Please design the link between the steering rack's ball joint and the rod end at the wheel, one per side, 20 a year.

Measure from the centre of the inner ball. The outer ball's centre is 154 mm away on the same line. The inner joint's stud has a right-hand M12 thread from 57 to 89 mm, with spanner flats just before it. The rod end has a right-hand M10 thread, which starts 19 mm from its own ball and ends at 48 mm.

We set the wheels' toe here, so the length must adjust by 4 mm either way and then lock. The inner stud can turn freely in its ball joint. If one wheel jams, the whole steering force, 2.5 kN, goes through this link in push or pull. It sits behind the wheel in spray and grit.

Since the inner stud can turn in its joint, the link needs no left-hand thread. The stud is screwed in or out with a spanner while the link stands still, and a thin nut at each end locks it.

That suits a 60 mm length of hexagon bar, tapped M12 at one end and M10 at the other, both 25 mm deep. The flats give the second spanner its grip. It lies from 69 to 129 mm, so 20 mm of the stud and 23 mm of the rod end are engaged. The stud can go 5 mm deeper, or come out 5 mm and still hold 15.

Nineteen millimetres across flats leaves 3.5 mm of wall over the M12 thread. The section there is about 200 mm², so 2.5 kN gives 13 MPa, and free-cutting steel is strong enough. The two core holes would almost meet, so one 8.5 mm hole goes right through. Zinc plating keeps the rust off.

The part in CadQuery (millimetres):

```python
"""Tie rod. Its origin is the middle of its M12 end, 69 mm from the inner ball's centre, and z runs toward the outer ball."""

import math
import cadquery as cq

PITCH = {3: 0.5, 4: 0.7, 5: 0.8, 6: 1, 8: 1.25, 10: 1.5, 12: 1.75, 16: 2, 20: 2.5}
RACK_THREAD = 12
TIE_AF = 19
TIE_L = 60
TIE_TAP = 25


def tapped(body, end, d, depth):
    """Blind tapped holes: the thread, and the core hole three pitches deeper."""
    return (
        body.faces(end).workplane(origin=(0, 0, 0))
        .hole(d, depth)
        .faces(end).workplane(origin=(0, 0, 0))
        .hole(d - PITCH[d], depth + 3 * PITCH[d])
    )


def make_tie_rod():
    rod = cq.Workplane("XY").polygon(6, TIE_AF / math.cos(math.pi / 6)).extrude(TIE_L)
    rod = tapped(rod, "<Z", RACK_THREAD, TIE_TAP)
    rod = tapped(rod, ">Z", 10, TIE_TAP)
    return rod.faces(">Z").workplane(origin=(0, 0, 0)).hole(10 - PITCH[10])


result = make_tie_rod()
```
